At the foot of a jib's hinge, a greased tapered roller bearing has to stand clear of the plate below it, with a lip seal between them. This ring fills that place. Heights are from the plate's top face.

- Pin through the middle: 49.95 mm across, fixed.
- Plate: its hole is 50 mm, chamfered to 52 at the top.
- Lip seal: for a 60 mm shaft, 80 outside and 8 wide, sitting from 3 to 11 mm. It turns with the boom, and its lip rubs on this ring.
- The bearing's inner ring, 50 mm bore and 66 across its back, rests on top.
- Load: about 20 kN down.
- Slow swings through 230°, by hand; grease inside, workshop dust outside.
- 120 a year.

The ring is a spacer and a seal's running surface in one, so it is turned, from hollow bar to save drilling. C45 gives the lip a harder track than mild steel.

The outside is 60 mm for the seal. The bore is 50.1, which slides over the pin with 0.15 mm of play. The height is the free choice: 12 mm puts the bearing 1 mm above the seal, so the two never rub.

All four edges have 0.5 mm chamfers. They spare the seal's lip when it is pushed on, and help the ring over the pin. The smallest contact is at the bottom, from the plate's 52 mm chamfer to the ring's 59 mm flat edge. That is 610 mm², so 20 kN presses with 33 MPa.

The part in FreeCAD (millimetres):

```python
"""Seal collar."""

import FreeCAD as App
import Part
from FreeCAD import Vector

COLLAR_D = 60
COLLAR_H = 12
COLLAR_BORE = 50.1
EDGE = 0.5


def round_bar(d, z0, z1):
    return Part.makeCylinder(d / 2, z1 - z0, Vector(0, 0, z0))


d = COLLAR_D
length = COLLAR_H

collar = round_bar(d, 0, length).cut(round_bar(COLLAR_BORE, 0, length))
rims = [e for e in collar.Edges if isinstance(e.Curve, Part.Circle)]
collar = collar.makeChamfer(EDGE, rims)

result = collar
Part.show(result)
```
